We need the piece that joins a lift propeller to its outrunner motor on a hovering camera platform, 48 a year. Measure from the top face of the motor's 50 mm bell. The 8 mm shaft stands 4 mm above that face. Around it are four M3 threads on a 22 mm circle, and eight 6 mm cooling holes evenly spaced on a 39 mm circle, the first 22.5° from a thread; keep them open. The propeller has a 10 mm bore and a flat hub 24 mm thick, whose underside must sit 12 mm above the bell. A 2 mm washer and an M8 lock nut, 9.2 mm high, hold it down. Peak torque is 4.2 N·m, thrust 100 N upward, speed 6,300 rpm. It works outdoors, and propellers get changed in the field.

Everything here must run true to one axis, so I turn it from 7075 bar, whose hard thread stands repeated propeller changes, and anodise it.

An 8 mm bore centres it on the shaft. Four M3 screws drive it: 4.2 N·m at 11 mm is 95 N each. Their heads sink 4 mm into the propeller's seat, so the hub lies flat.

The seat is 32 mm across. Friction there, at about 10 mm radius and a coefficient of 0.2, needs some 2.1 kN of clamp force. With the thrust, that is about 60 MPa in the M8 stud. A 9.96 mm spigot centres the propeller and stops 5 mm below the hub's top, so the nut clamps the hub and not the spigot. The stud ends 2.8 mm above the nut.

The 5 mm rim covers the bell, with eight 6 mm holes over the motor's own, on the same 39 mm circle. Set 1 mm further out, they would cover about a fifth of each motor hole. They pass the seat's wall by only 0.5 mm, so they are drilled from the bell's side.

CAD program (CadQuery, mm):

```python
"""Lift adapter. Z = 0 is the motor's mounting face, 52 mm below the top face of its bell."""

import cadquery as cq

CLEAR = {3: 3.4, 4: 4.5, 5: 5.5, 6: 6.6, 8: 9, 10: 11}
LEAD_IN = 0.5
LIFT_MOTOR_D, BELL_TOP, LIFT_PROP_Z, LIFT_PROP_H, LIFT_STUD_TOP = 50, 52, 64, 24, 102
ADAPTER_RIM = 5
ADAPTER_SEAT_D = 32
ADAPTER_BOLT_R = 11
ADAPTER_VENT_R = 19.5  # the circle of the motor's own cooling holes
ADAPTER_VENT = 6
LIFT_SHAFT_D = 8

# (radius, z), from the shaft's fitted bore and its lead-in out to the rim and up the stud
LIFT_ADAPTER_OUTLINE = [
    (0, BELL_TOP + 6),
    (LIFT_SHAFT_D / 2, BELL_TOP + 6),
    (LIFT_SHAFT_D / 2, BELL_TOP + LEAD_IN),
    (LIFT_SHAFT_D / 2 + LEAD_IN, BELL_TOP),
    (LIFT_MOTOR_D / 2, BELL_TOP),
    (LIFT_MOTOR_D / 2, BELL_TOP + ADAPTER_RIM - 1),
    (LIFT_MOTOR_D / 2 - 1, BELL_TOP + ADAPTER_RIM),
    (ADAPTER_SEAT_D / 2, BELL_TOP + ADAPTER_RIM),
    (ADAPTER_SEAT_D / 2, LIFT_PROP_Z),
    (4.98, LIFT_PROP_Z),
    (4.98, LIFT_PROP_Z + LIFT_PROP_H - 5),
    (4, LIFT_PROP_Z + LIFT_PROP_H - 4),
    (4, LIFT_STUD_TOP - 0.9),
    (3.1, LIFT_STUD_TOP),
    (0, LIFT_STUD_TOP),
]

# M8 stud
adapter = (
    cq.Workplane("XZ")
    .polyline(LIFT_ADAPTER_OUTLINE)
    .close()
    .revolve(360, (0, 0, 0), (0, 1, 0))
    # bolts, heads sunk below the propeller's seat
    .copyWorkplane(cq.Workplane("XY", origin=(0, 0, LIFT_PROP_Z)))
    .polarArray(ADAPTER_BOLT_R, 0, 360, 4)
    .cboreHole(CLEAR[3], 6, 4)
    # vents through the rim
    .copyWorkplane(cq.Workplane("XY", origin=(0, 0, BELL_TOP + ADAPTER_RIM)))
    .polarArray(ADAPTER_VENT_R, 22.5, 360, 8)
    .hole(ADAPTER_VENT)
)

result = adapter
```
